A small drone stands on four of these, one under each motor, so the yearly need is 800,000. Datum: the floor on the motor's axis, with −x toward the drone's centre, mm.

The motor can is 7.0 across and its rear face is at z 6.0. Only the outer 0.5 of that face may be loaded. Two leads of 0.7 come out of its middle and must be led, covered, up to a 1.7 wide groove in the beam on the −x side, whose underside is at z 13.3.

The holder round the can is 9 across and ends at z 11.5. It has barbs at ±y, 2.4 wide, reaching 5.1 from the axis, with tops at z 17.2, and a notch on the +x side, 2.7 wide and 1.95 high.

Landing brings 7 N from below, 14 N at worst. The part has to come off by hand when a motor is changed.

The landing force should go straight into the can, so inside the cup I put a ledge at z 6.0 with a 6 mm hole. It carries the can's outer 0.5 and leaves the middle free for the leads. The cup's rim stops at 11.4, 0.1 short of the holder, so it can't take the load first.

Two straps, 5.6 wide and 1.05 thick, rise to z 19 and snap over the barbs through windows. They only keep the foot from falling off. A strap bends out about 0.6 over roughly 6 of length, since the flat barb's corners meet its curved inside first. The curve also puts the strap's edges 1.2 from its neutral axis, which makes 3 × 1.2 × 0.6 / 6² = 6% strain. PP yields at some 8 to 10%, so it stands the fitting and a few motor changes, though not endless ones. The part is injection moulded in it, with a slide for each window.

A hood on the −x side, 1.7 wide inside, leads the wires up to the beam. A key 2.4 wide enters the notch, so the hood always faces the right way. The tip narrows to 5.6 and is rounded.

CAD program (build123d, mm):

```python
"""Foot. Cup under the motor; the origin is on the floor."""

import math
from build123d import *

ROTOR_Y = 51.5
DECK_Z = 13.3  # underside of the beam
ARM_Z = 16.6  # level that the barbs' tops are counted from
MOTOR_Z = 22.7  # front face of the motors
DRAFT = 0.6
ROOT_R = 0.3
GROOVE_W = 1.7
SLEEVE_D = 9
BARB_TOP = 0.6
FOOT_TIP_D, FOOT_LEDGE_D, FOOT_H, FOOT_WALL = 5.6, 6, 11.4, 0.8
HOOD_X, HOOD_Z, HOOD_SLANT = 6.2, 3, 2.2  # inside of the hood that covers the leads from the motor's cap up to the arm's groove
FOOT_KEY_W = 2.4
FOOT_KEY_H = 1.8
STRAP_W, STRAP_T, STRAP_GAP = 5.6, 1.05, 0.1
STRAP_ROOT_Z, STRAP_TOP_Z, STRAP_EYE_W, STRAP_EYE_H, STRAP_EYE_PLAY = 10, 19, 2.8, 3.6, 0.25
MOTOR_D = 7
MOTOR_L = 16.7
UP = (Align.CENTER, Align.CENTER, Align.MIN)
DOWN = (Align.CENTER, Align.CENTER, Align.MAX)


def lean(height, angle=DRAFT):
    return abs(height) * math.tan(math.radians(angle))


def both_sides(half):
    """A closed outline from its right half."""
    return [(x, y) for x, y, *_ in half] + [(-x, y) for x, y, *_ in reversed(half)]


def tapered_section(side, widths):
    """A side view (x, z) made as wide as widths says at each level: (z, width), rising."""
    with BuildPart() as part:
        with BuildSketch(Plane.XZ):
            Polygon(*side, align=None)
        extrude(amount=max(width for _, width in widths), both=True)
        with BuildSketch(Plane.YZ):
            Polygon(*both_sides([(width / 2, z) for z, width in widths]), align=None)
        extrude(amount=ROTOR_Y, both=True, mode=Mode.INTERSECT)
    return part.part


def strap_eyes():
    """The two windows of a foot that snap over the holder's barbs."""
    with BuildPart() as eyes:
        with Locations((0, 0, ARM_Z + BARB_TOP + STRAP_EYE_PLAY)):
            Box(STRAP_EYE_W, 2 * SLEEVE_D, STRAP_EYE_H, align=DOWN)
    return eyes.part


def hood(wall=0.0):
    """The leads' room in a foot; with wall, the outside of the hood round it."""
    out, floor, top, width = HOOD_X + wall, HOOD_Z - wall, DECK_Z - 0.1, GROOVE_W + 2 * wall
    slant = HOOD_SLANT + 0.6 * wall
    side = [(0, floor), (0, top), (-out, top), (-out, FOOT_H), (lean(FOOT_H - floor - slant) - out, floor + slant), (slant - out, floor)]
    return tapered_section(side, [(floor, width), (FOOT_H, width + 2 * lean(FOOT_H - floor)), (top, width + 2 * lean(FOOT_H - floor))])


rim_r, can_r, ledge, tip_r = SLEEVE_D / 2, MOTOR_D / 2 + 0.05, MOTOR_Z - MOTOR_L, FOOT_TIP_D / 2
inner, outer, mouth_r = rim_r + STRAP_GAP, rim_r + STRAP_GAP + STRAP_T, can_r + lean(FOOT_H - ledge)
with BuildPart() as foot:
    with BuildSketch(Plane.XZ):  # straps
        tall = STRAP_TOP_Z - FOOT_H
        Polygon((can_r + 0.5, STRAP_ROOT_Z - 2), (outer - lean(FOOT_H - STRAP_ROOT_Z), STRAP_ROOT_Z), (outer, FOOT_H), (outer - lean(tall), STRAP_TOP_Z),
                (inner + lean(tall) + 0.25, STRAP_TOP_Z), (inner + lean(tall - 0.5), STRAP_TOP_Z - 0.5), (inner, FOOT_H), (can_r + 0.5, FOOT_H), align=None)
    revolve(axis=Axis.Z)
    with BuildSketch(Plane.XZ):
        Polygon(*both_sides([(STRAP_W / 2 - lean(FOOT_H), 0), (STRAP_W / 2, FOOT_H), (STRAP_W / 2 - lean(tall), STRAP_TOP_Z)]), align=None)
    extrude(amount=SLEEVE_D, both=True, mode=Mode.INTERSECT)
    with BuildPart():
        add(hood(FOOT_WALL))
        with Locations((0, 0, FOOT_H)):
            Cylinder(inner, FOOT_H, align=UP, mode=Mode.SUBTRACT)
    with BuildSketch(Plane.XZ) as side:  # cup
        Polygon((0, 0), (tip_r, 0), (rim_r - lean(FOOT_H - ledge), ledge - 0.5), (rim_r, FOOT_H), (0, FOOT_H), align=None)
        fillet(side.vertices().group_by(Axis.Y)[0].sort_by(Axis.X)[-1], 1.2)
    revolve(axis=Axis.Z)
    with BuildPart():  # key
        with BuildSketch(Plane.YZ):
            Polygon(*both_sides([(FOOT_KEY_W / 2, FOOT_H), (FOOT_KEY_W / 2, FOOT_H + FOOT_KEY_H - 0.3), (FOOT_KEY_W / 2 - 0.3, FOOT_H + FOOT_KEY_H)]), align=None)
        extrude(amount=SLEEVE_D)
        Cylinder(rim_r, STRAP_TOP_Z, align=UP, mode=Mode.INTERSECT)
    with BuildSketch(Plane.XZ) as side:  # room for the can, with the ledge that it stands on
        Polygon((0, FOOT_WALL), (tip_r - FOOT_WALL + 0.2, FOOT_WALL), (FOOT_LEDGE_D / 2 - 0.05, ledge - 2), (FOOT_LEDGE_D / 2, ledge), (can_r, ledge), (mouth_r, FOOT_H),
                (mouth_r, STRAP_TOP_Z), (0, STRAP_TOP_Z), align=None)
        fillet(side.vertices().group_by(Axis.Y)[0].sort_by(Axis.X)[-1], ROOT_R)
    revolve(axis=Axis.Z, mode=Mode.SUBTRACT)
    add([strap_eyes(), hood()], mode=Mode.SUBTRACT)

result = foot.part
```
